A robot's chest has a front of 1 mm sheet with a window 48 mm wide and 17 mm high, its corners rounded to 2 mm, and this cover closes it from behind to keep dust and fingers out. Taking the window's centre as datum, the cover may reach 35 mm to each side and 13 mm up and down and still clear the sheet's other openings and fittings. It carries no load but must stay put when the robot falls, and it can be seen from the front; one is needed a year.

With no load to carry, the cover only needs enough overlap to be held and enough thickness to stay flat. It laps the window by 3 mm all round, which makes it 54 x 23 mm and gives a band of about 425 mm2 for glue. Glue keeps screw heads off a face that is seen.

I cut it by laser from 2 mm 6061, a thickness that stays flat without folds. The corners are rounded to 2 mm.

The visible side has a recess of 28 x 12 mm with 5 mm corners, milled 1 mm deep. It leaves 1 mm of metal, so the window stays closed.

The part in build123d (millimetres):

```python
"""Window cover. Its face, with a rounded recess, lies on z = THIN."""

from build123d import *

THIN = 2
SKIN = 1  # what a lightening pocket leaves
CHEST_WINDOW = (98, 48, 17)  # height of its middle, width, height
WINDOW_LAP, WINDOW_RECESS = 3, (28, 12, 5)  # of the cover behind it

with BuildPart() as cover:
    with BuildSketch():
        RectangleRounded(*(side + 2 * WINDOW_LAP for side in CHEST_WINDOW[1:]), 2)
    extrude(amount=THIN)
    with BuildSketch(Plane.XY.offset(SKIN)):
        RectangleRounded(*WINDOW_RECESS)
    extrude(amount=THIN, mode=Mode.SUBTRACT)

result = cover.part
```
